In a hollow robot joint with a 100:1 reducer, one rotating piece links the motor to the reducer's input and carries bearing, brake hub and encoder ring, at up to 2500 rpm, 12 N m of motor torque and 5 N m of braking. From the input's face, going back: a 53.95 mm spigot reaches 6.8 mm forward, with six M4 threads on a 45 mm circle round a 36 mm bore; the rotor ring (bore 72 mm) lies from −0.5 to 28.5 mm, a 60 × 78 × 10 bearing from 35 to 45, the brake hub (bore 60 mm, round as far as 47.5 mm, then with two flats 58.45 mm apart) from 45 to 59.5 and a 3.5 mm encoder ring of 60 mm bore behind it. Inside, a 30 × 55 × 9 bearing sits from 49.5 to 58.5 mm and a 32 mm tube passes through; 60 a year, in a closed housing.

Whatever turns here turns a hundred times for each turn of the joint, so its inertia counts 10,000-fold at the output. That speaks against steel; the shaft is a cup of 7075-T6, turned from hollow bar. Its wall is 9.5 mm under the rotor and 3.5 mm or less behind it. Opening the bore to 64 mm under the rotor, over 25 mm, would save only 0.6 kg m² at the output and take an undercut, so that wall stays.

The cup's 4 mm web is screwed to the reducer's input, and a 3 mm deep recess centres it on the spigot. The rotor slides on from behind against a 76 mm collar. Retaining compound in the 0.02 mm gap carries its 12 N m, at 0.05 MPa. After it the shaft steps down to one 60 mm seat. Bearing, hub and encoder ring follow each other there, bonded in the same way, and a low shoulder touches only the bearing's inner ring.

A 53 mm bore clears the tube. At the rear it opens to 54.98 mm, a light press for the inner bearing. That leaves 2.5 mm of wall, and 1.7 mm under the two flats. The flats are only 0.8 mm deep, enough to lock the hub. At 5 N m the shear in that wall is below 1 MPa. Flats and screw holes are milled after turning.

The inner bearing's press holds only while the shaft is cool. On 55 mm, aluminium outgrows steel by 0.0006 mm per kelvin, so the press is gone some 30 K above room temperature. The bearing's outer ring therefore needs retaining compound too, of a grade that still lets it be pulled.

CAD program (CadQuery, mm):

```python
"""Medium rotor shaft. z = 0 is the seat of the reducer's flange, 39.5 mm in front of the input's face, and z points forward, to the joint's output."""

import cadquery as cq

SNUG = 0.02
LEAD = 0.5  # lead-in chamfer
CLEAR = {3: 3.4, 4: 4.5, 5: 5.5, 6: 6.6, 8: 9, 10: 11}
INPUT_SCREWS = 6
PILOT = 3
BRAKE_POST = 5
SHAFT_FLAT, RING_T, RING_NOSE, RING_GAP = 0.8, 3.5, 1, 1  # flats for the brake hub; encoder rings, and from their faces to the reader's board

depth, bore = 32.5, 36  # reducer, size 32
in_z, in_d, in_pcd, in_m = 39.5, 54, 45, 4
stack, winding, rotor_d, shaft_bore = 25, 6.5, 72, 53  # motor
bearing_d, bearing_w = 60, 10
brake_t = 12
tail_od, tail_w = 55, 9

# stations along the axis (distances behind the seat)
stack_0 = depth + winding + 2
stack_1 = stack_0 + stack
bearing_0 = stack_1 + winding + 2
rear = bearing_0 + bearing_w + 2
brake_back = rear + brake_t
reader = brake_back + BRAKE_POST
rings = reader - RING_GAP
tail_1 = rings - RING_T - RING_NOSE  # the cable tube's bearing
tail_0 = tail_1 - tail_w

SHAFT_WEB = 4

# A cup on the wave generator: rotor seat against a collar, then one seat on which bearing, brake hub and encoder ring stop against each other.
front, end, collar = PILOT - in_z, -rings, rotor_d / 2 + 2
rotor, seat, tail = (rotor_d - SNUG) / 2, (bearing_d - SNUG) / 2, (tail_od - SNUG) / 2

shaft = (
    cq.Workplane("XZ")
    .polyline([
        (shaft_bore / 2, 1 - tail_0),
        (tail, 1 - tail_0),
        (tail, end),
        (seat, end),
        (seat, -bearing_0),
        (seat + 2, -bearing_0),  # it touches the inner ring only
        (rotor, -stack_1 - 3),
        (rotor, 2 - stack_0),
        (collar, 2 - stack_0),
        (collar, front),
        (in_d / 2, front),
        (in_d / 2, -in_z),
        (bore / 2, -in_z),
        (bore / 2, -in_z - SHAFT_WEB),
        (shaft_bore / 2, -in_z - SHAFT_WEB),
    ])
    .close()
    .revolve(360, (0, 0, 0), (0, 1, 0))
    .faces("<Z or >Z")
    .edges()
    .chamfer(LEAD)
)

input_holes = (
    cq.Workplane("XY", origin=(0, 0, -in_z))
    .polarArray(in_pcd / 2, 0, 360, INPUT_SCREWS)
    .circle(CLEAR[in_m] / 2)
    .extrude(-SHAFT_WEB)
)

flats = (
    cq.Workplane("XY", origin=(0, 0, -rear))
    .pushPoints([(-bearing_d / 2, 0), (bearing_d / 2, 0)])
    .rect(2 * SHAFT_FLAT, bearing_d)
    .extrude(rear - rings)
)

result = shaft.cut(input_holes).cut(flats)
```
